Inside every arm of a spray drone two electric leads lie in springy coils, which stretch when the arm folds and draw back when it opens. At both ends of the arm something must hold the leads against that light pull and keep spray out of the tube, whose bore is 27 mm. The leads, 8 and 3 mm thick, touch side by side, 3 mm below the tube's axis and centred 1.5 mm to one side and 4 mm to the other; 1,800 of these parts are used a year.

One soft plug can do both jobs if it is squeezed. I cut it from 6 mm EPDM sheet, which stands water and weather, on a steel-rule die; at 1,800 a year the die costs little and a rubber mould isn't worth having.

The disc is 27.6 mm across, so the 27 mm bore presses it in by 0.3 mm all round. That holds it without glue and closes the hole on the leads. The hole is a single outline drawn tight round both leads, at their own size, because a die cuts it more cleanly than two holes that touch. Small slivers stay open between the leads, so it keeps out spray but not standing water. At least 6 mm of rubber surrounds the hole. There is no slit: the leads are threaded through before their plugs go on.

The model, in OpenSCAD:

```openscad
// Lead bung.

$fn = 96;

TUBE_D = 30;
TUBE_WALL = 1.5;
ARM_LEADS = [[-1.5, 8], [4, 3]];  // power pair and signal lead: beside the axis, and across
// grips the leads and shuts the tube at each end of an arm
BUNG_T = 6;
BUNG_SQUEEZE = 0.3;
BUNG_DROP = 3;

// The outline that a band takes round circles [x, y, radius].
module belt(circles) {
    hull()
        for (c = circles)
            translate([c[0], c[1]])
                circle(r = c[2]);
}

module bung() {
    linear_extrude(height = BUNG_T)
        difference() {
            circle(r = TUBE_D / 2 - TUBE_WALL + BUNG_SQUEEZE);
            belt([for (lead = ARM_LEADS) [lead[0], -BUNG_DROP, lead[1] / 2]]);
        }
}

bung();
```
